- 240 pieces a year, for the outer wings of a drone.
- Job: join the upper and lower wing skins behind their butt at the leading edge, and keep that edge in shape.
- Skins: 0.8 mm PC-ABS, bonded to the strip with a 0.15 mm glue line. Their outsides, measured square to the leading edge:

| Behind the edge | Above chord | Below chord |
|---|---|---|
| 2 mm | 4.1 mm | 2.4 mm |
| 5 mm | 6.5 mm | 3.8 mm |
| 10 mm | 9.2 mm | 5.3 mm |

- Along the edge it lies between two fittings, 292 mm apart.
- Ribs begin 10.5 mm behind the edge.
- Load: air pressure at up to 28 m/s, and knocks in handling.
- Environment: strong sun on a painted skin, light rain.

The wing's section is constant here, so the strip can be one profile cut to length. I have it extruded in PC-ABS, the skins' own plastic. It then grows with them in the sun and takes the same glue.

The outside follows the skins' inner faces, less the glue line. Two legs 0.9 mm thick run back to 10 mm behind the leading edge, which gives each skin a lap and stops 0.5 mm short of the ribs. At the very front the legs meet in a solid nose. That backs the butt joint where a knock lands, and the section would be too narrow there for a useful hollow.

Each piece is sawn 288 mm long. That leaves about 2 mm at each end, so the saw cut needs no close tolerance and the strip can't jam between its neighbours.

The part in OpenSCAD (millimetres):

```openscad
// Middle nose strip, in its place in the left half of the drone's lower wing.
//
// The drone stands nose up: the chord plane is y = -205, "above chord" is +y,
// and "behind the edge" runs down, 20 degrees off -z.

$fn = 96;

WING_GAP = 410;
NOSE_HEIGHT = 665;
SWEEP = 20;
WING_CHORD = 260;  // along the stream
CHORD = WING_CHORD * cos(SWEEP);  // square to the leading edge
LEFT = -1;
LOWER = -1;
UPPER = 1;
WING_SHAPE = [[45, 58, 59, 15, 26], [27, 26, 10, 42, 24]];  // upper, lower: 20 over and 9 under the chord, reflexed
SKIN = 0.8;
LAND = 4;  // the flat on which the skins meet at the trailing edge
BOND = 0.15;  // glue line
INSIDE = SKIN + BOND;
NOSE_LAP = 10;
STRIP_LENGTH = 288;
STRIP_SPAN = 816;
HOLLOW = 0.012;  // where the hollow starts, as a fraction of the chord
FAR = 100;
STEPS = 80;  // points along each surface
BINOMIAL = [1, 4, 6, 4, 1];

// Height of a surface over the chord line, at the fraction u * u of the chord.
function ordinate(shape, u) =
    let (s = u * u)
    u * (1 - s) * (shape * [for (k = [0:4]) BINOMIAL[k] * pow(s, k) * pow(1 - s, 4 - k)]) + SKIN * s;

function surface_point(shape, u) = [(CHORD - LAND) * u * u, ordinate(shape, u)];

// Points of one surface in (aft, up), depth under the outside.
function surface_points(face, depth, start, end) =
    let (shape = face == UPPER ? WING_SHAPE[0] : WING_SHAPE[1])
    [for (k = [0:STEPS])
        let (
            u = sqrt(start) + (sqrt(end) - sqrt(start)) * k / STEPS,
            step = surface_point(shape, u + 1e-5) - surface_point(shape, u - 1e-5),
            way = step / norm(step),
            p = surface_point(shape, u) + [way[1], -way[0]] * depth
        )
        [p[0], face * p[1]]];

// All of the airfoil that lies depth under its outside.
module core_section(depth, start = 0, end = 0.94) {
    upper = surface_points(UPPER, depth, start, end);
    lower = surface_points(LOWER, depth, start, end);
    polygon(concat(upper, [for (k = [STEPS:-1:0]) lower[k]]));
}

// The strip of a rib's plane from one distance behind the leading edge to another.
module between(front, rear) {
    translate([front, -FAR / 2])
        square([rear - front, FAR]);
}

// An extruded profile that laps both skins behind their butt at the leading edge.
module nose_strip() {
    linear_extrude(height = STRIP_LENGTH, center = true)
        intersection() {
            difference() {
                core_section(INSIDE, end = 0.1);
                core_section(INSIDE + SKIN + 0.1, start = HOLLOW, end = 0.12);
            }
            between(0, NOSE_LAP);
        }
}

module on_wing(wing) {
    translate([0, wing * WING_GAP / 2, NOSE_HEIGHT])
        rotate([-90, 0, 0])
            children();
}

module on_panel(wing, side, span = 0) {
    on_wing(wing)
        rotate([0, 0, side * SWEEP])
            translate([side * span, 0, 0])
                children();
}

on_panel(LOWER, LEFT, STRIP_SPAN)
    rotate([90, 0, 90])
        nose_strip();
```
